A servo motor sticks out of the back of a robot's elbow housing, and this part covers it. Positions on the housing's rear face are from the lower left corner of the joint's outline, seen from behind with the motor on the left.

- Joint's outline: 147 wide, 109 high; corners cut off by 15 mm below and 17 above. The sealing rim is 6 mm wide. The housing's face runs on about 10 mm below the joint.
- Four M4 threads at 42 and 118 across, 8 and 101 up.
- A gasket, 0.85 mm thick when squeezed, lies between.
- Motor axis at (41.4, 56.6). It is 60 square for 35 mm behind the face, then 52 square, with corners cut off by 11.5 mm, to 53 mm, and 50 round to 57 mm. To tighten its belt it can move 2 mm at 45 degrees, up and to the left.
- A 5 mm cable comes up from below, 95 across and 12 mm behind the face. The cover must come off without unplugging it.
- In view, knocked at times, IP54.
- 400 a year.

A deep, closed shape that is seen and knocked suits a casting. At 400 a year I choose sand-cast A356, faced, drilled, slotted, tumbled and painted.

The cover is a cup with 4 mm walls that starts on the joint's outline and reaches 71 mm back. That leaves 11 mm behind the motor. Toward the rear the wall beside the motor draws in by about 8 mm, and the end slopes in above and below. The wall leaves 3 mm beside the motor once that has moved 1.4 mm sideways to tighten its belt. Drawn in by 12 mm, it would leave only 1.3 mm beside the motor's tail, which is less than a sand casting varies.

The four screws pass through a flange 7 mm thick. Four scoops in the outside, 13 mm wide, let heads and key reach it from behind, so no ears stand out.

In the bottom wall a slot 10 mm wide runs 17 mm in from the joint face. It is open at that face, so the cover slides off backward while the cable stays plugged in. A slit grommet fills the slot.

CAD program (CadQuery, mm):

```python
"""Elbow rear cover. Seen from behind, y points right and z up; x points to the rear.
The brief's corner lies at y = -100, z = 176, and the housing's rear face at x = 19."""

import math
import cadquery as cq

DRAFT = 1.2  # degrees, on all castings
STOCK = 3  # on machined faces of castings
GASKET_GAP = 0.85
CLEARANCE = {3: 3.4, 4: 4.5, 5: 5.5, 6: 6.6, 8: 9, 10: 11}


def faceted(points):
    """The body that plane facets span over the points."""
    points = [cq.Vector(*p) for p in points]
    facets = {}
    for i, a in enumerate(points):
        for j, b in enumerate(points[:i]):
            for c in points[:j]:
                normal = (b - a).cross(c - a)
                if normal.Length < 1e-6:
                    continue
                normal = normal.normalized()
                heights = [(p - a).dot(normal) for p in points]
                if min(heights) > -1e-5 or max(heights) < 1e-5:
                    facets[tuple(k for k, h in enumerate(heights) if abs(h) < 1e-5)] = normal
    faces = []
    for corners, normal in facets.items():
        ring = [points[k] for k in corners]
        middle = sum(ring, cq.Vector()) * (1 / len(ring))
        u = (ring[0] - middle).normalized()
        v = normal.cross(u)
        ring.sort(key=lambda p: math.atan2((p - middle).dot(v), (p - middle).dot(u)))
        faces.append(cq.Face.makeFromWires(cq.Wire.makePolygon(ring, close=True)))
    return cq.Workplane(obj=cq.Solid.makeSolid(cq.Shell.makeShell(faces)))


JOINT_SEAT_Y = 50  # a machined seat on the housing's right side; the cast wall ends STOCK short of it
ELBOW_FAR = JOINT_SEAT_Y - STOCK
HEAD_REAR = 19
HEAD_NEAR = -100
HEAD_TOP = 285
HEAD_CHAMFER = 17
TAIL_SCREWS = [(y, z) for y in (-58, 18) for z in (184, 277)]
TAIL_REAR, TAIL_BOTTOM, COVER_WALL = 91, 176, 4
LEAD_X, LEAD_Y = 31, -5


def head_section(low, inset=0, foot=0):
    """The outline seen from behind, in y and z, from `low` upward; `inset` moves it inward."""
    near, far = HEAD_NEAR + inset, ELBOW_FAR - inset
    low, top = low + inset, HEAD_TOP - inset
    shorter = inset * (2 - math.sqrt(2))  # the chamfers shrink with the outline
    foot, c = foot - shorter, HEAD_CHAMFER - shorter
    return [
        (near, low + foot),
        (near + foot, low),
        (far - foot, low),
        (far, low + foot),
        (far, top - c),
        (far - c, top),
        (near + c, top),
        (near, top - c),
    ]


TAIL_X, TAIL_FLANGE = HEAD_REAR + GASKET_GAP, 7
LEAD_SLOT = 10  # open to the joint face, so that the cover slides off and leaves the lead plugged in


def tail_cup(wall):
    root = TAIL_X - STOCK - bool(wall)
    section = head_section(TAIL_BOTTOM, wall, foot=15)
    waist = head_section(TAIL_BOTTOM, wall + 0.6, foot=15)
    # leaves the motor room to tighten its belt
    tucked = [(y + 5 if y < -60 else y, z) for y, z in head_section(TAIL_BOTTOM, wall + 1.4, foot=15)]
    nose = [(y + (2 if y < -60 else -2), z + (14 if z < 230 else -14)) for y, z in tucked]
    levels = (
        (root, section),
        (TAIL_X + 20, waist),
        (TAIL_REAR - 16 - wall / 2, tucked),
        (TAIL_REAR - wall, nose),
    )
    cup = faceted([(x, y, z) for x, corners in levels for y, z in corners])

    # scoops for the screws
    start = root - 1 if wall else TAIL_X + TAIL_FLANGE
    side, floor, r = 6.5 + wall, 5.5 + wall, 5 + wall
    for y, z in TAIL_SCREWS:
        way = 1 if z > 230 else -1
        scoop = (
            cq.Workplane(cq.Plane((start, y, z), (0, way, 0), (1, 0, 0)))
            .moveTo(-side, 20)
            .lineTo(-side, r - floor)
            .tangentArcPoint((r - side, -floor), relative=False)
            .lineTo(side - r, -floor)
            .tangentArcPoint((side, r - floor), relative=False)
            .lineTo(side, 20)
            .close()
            .extrude(80, taper=-DRAFT)
        )
        cup = cup.cut(scoop)
    return cup


tail_face = cq.Workplane("YZ", origin=(TAIL_X, -26, 230)).rect(170, 130).extrude(-(STOCK + 1))

tail_lead_slot = (
    cq.Workplane("XY", origin=(TAIL_X, LEAD_Y, TAIL_BOTTOM + 6))
    .rect(2 * (LEAD_X - TAIL_X) + LEAD_SLOT + 2, LEAD_SLOT)
    .extrude(-7)
    .edges("|Z")
    .fillet(4)
)

tail_holes = (
    cq.Workplane("YZ", origin=(TAIL_X, 0, 0))
    .pushPoints(TAIL_SCREWS)
    .circle(CLEARANCE[4] / 2)
    .extrude(TAIL_FLANGE)
)

cover = (
    tail_cup(0)
    .cut(tail_cup(COVER_WALL))
    .cut(tail_face)
    .cut(tail_lead_slot)
    .cut(tail_holes)
)

result = cover
```
